Behind a robot's base sits a connection box. This part is its floor and front wall.

Datum: base's rear face, X rearward, Z from the floor, Y left; mm.

- Base: M8 at Y, Z (±120, 138), (−120, 60), (−160, 228); cable duct 210 wide, up to Z 150; earth bosses, 20 across and 8 proud, at Y 122, Z 45, 77, 109.
- Electronics housing: M6 at Y −67 and 171, Z 220 and 270.
- Connector plate: inside face X 241; M6 at Y −170, 30, 170, Z 40.
- Hood: sides 368 apart inside; top's underside Z 332 over a 3 gasket; M4 at X 26, Y 0, ±140.
- Cable clamps: M8 at X 45, Y 102, 18, −11, −123.
- Hose guard: M4 at X 160 and 210, Y 12 and −170.
- Hoses join at X 185, Y −22 to −136, and may leak.
- 1,500 a year.

One sheet with three bends makes lip, front wall, floor and rear upstand, so nothing needs welding. It is 4 mm mild steel, laser cut, bent and powder coated, and 367 mm wide, which leaves 0.5 mm to the hood at each side.

The lip's top lies at Z 329 and carries the gasket. The floor's underside is at Z 12, clear of the ground. The upstand backs the connector plate.

The thickness lets the M4 screws go straight into tapped holes. The clamps' M8 screws stand up through tapped holes too, and nuts above hold the clamps.

In the front wall a 204 x 120 mm opening passes the cables, and three 26 mm holes let the bare earth bosses through. Four 30 x 10 mm slots under the hose joints drain any leak. The tray is too large for the tumbler, so its cut edges are brushed.

The part in OpenSCAD (millimetres):

```openscad
// Box tray.
//
// Here X points forward from the robot's upright first axis, and the base's rear face lies at X -375; Y and Z are the brief's.

$fn = 96;

BOX_CLAMP_SCREWS = 84;
LARGE_CLAMP_SCREWS = 112;
EARTH_BOSS = 20;

TOWER_BACK = -375;
DUCT_HALF = 105;
BOX_BOLTS = [[120, 138], [-120, 138], [-120, 60], [-160, 228]];
HOUSING_AT = [52, 245];
HOUSING_EAR = 119;
HOUSING_BOLTS = [for (y = [-HOUSING_EAR, HOUSING_EAR], z = [-25, 25]) HOUSING_AT + [y, z]];
BASE_EARTH = [for (k = [0:2]) [122, 45 + 32 * k]];  // from the stud, to the link arm, to the column
BOX_BACK = -620;
BOX_HALF = 184;
BOX_FLOOR = 12;
BOX_LIP = 327;
PLATE_BOLTS = [for (y = [-170, 30, 170]) [y, BOX_FLOOR + 28]];
HOOD_BOLTS = [for (y = [-140, 0, 140]) [TOWER_BACK - 26, y]];
GUARD_X = -560;
COUPLERS = [for (k = [0:3]) [GUARD_X, -22 - 38 * k]];
PANEL_Y = -79;
GUARD_HALF = 78;
GUARD_BOLTS = [for (x = [-25, 25], side = [-1, 1]) [GUARD_X + x, PANEL_Y + side * (GUARD_HALF + 13)]];
BOX_MOUNTS = [[-420, 60, BOX_CLAMP_SCREWS], [-420, -67, LARGE_CLAMP_SCREWS]];  // x, y, screw circle
CLAMP_SPOTS = [for (m = BOX_MOUNTS, side = [-1, 1]) [m[0], m[1] + side * m[2] / 2]];

thickness = 4;
width = 2 * BOX_HALF - 1;
front = TOWER_BACK - 2;  // the sheet's middle
back = BOX_BACK + 6;
bottom = BOX_FLOOR + 2;
lip_end = TOWER_BACK - 40;
back_top = BOX_FLOOR + 42;

module oblong(size, corner) {
    offset(r = corner) offset(delta = -corner) square(size, center = true);
}

module holes(spots, d) {
    for (p = spots) translate(p) circle(d = d);
}

// A closed loop whose outer faces lie at grow from the sheet's middle.
module loop(grow, corner) {
    translate([(front + back) / 2, (BOX_LIP + bottom) / 2])
        oblong([front - back + 2 * grow, BOX_LIP - bottom + 2 * grow], corner);
}

// The edge of the bent sheet, in XZ; the inner radius is one and a half thicknesses.
module bent_section() {
    difference() {
        loop(thickness / 2, 2.5 * thickness);
        loop(-thickness / 2, 1.5 * thickness);
        translate([BOX_BACK, back_top])
            square([lip_end - BOX_BACK, BOX_LIP + thickness - back_top]);
    }
}

// Cuts an XY pattern through a level leg.
module cut_level(z) {
    translate([0, 0, z])
        linear_extrude(2 * thickness, center = true) children();
}

// Cuts a YZ pattern through an upright leg.
module cut_upright(x) {
    translate([x, 0, 0]) rotate([90, 0, 90])
        linear_extrude(2 * thickness, center = true) children();
}

difference() {
    rotate([90, 0, 0])
        linear_extrude(width, center = true) bent_section();

    // lip
    cut_level(BOX_LIP) holes(HOOD_BOLTS, 4);

    // front wall
    cut_upright(front) {
        holes(BOX_BOLTS, 9);
        holes(HOUSING_BOLTS, 6.6);
        holes(BASE_EARTH, EARTH_BOSS + 6);
        translate([0, 90]) oblong([2 * DUCT_HALF - 6, 120], 4);
    }

    // floor
    cut_level(bottom) {
        holes(GUARD_BOLTS, 4);
        for (p = COUPLERS) translate(p) oblong([30, 10], 4);
        holes(CLAMP_SPOTS, 8);
    }

    // back flange
    cut_upright(back) holes(PLATE_BOLTS, 6.6);
}
```
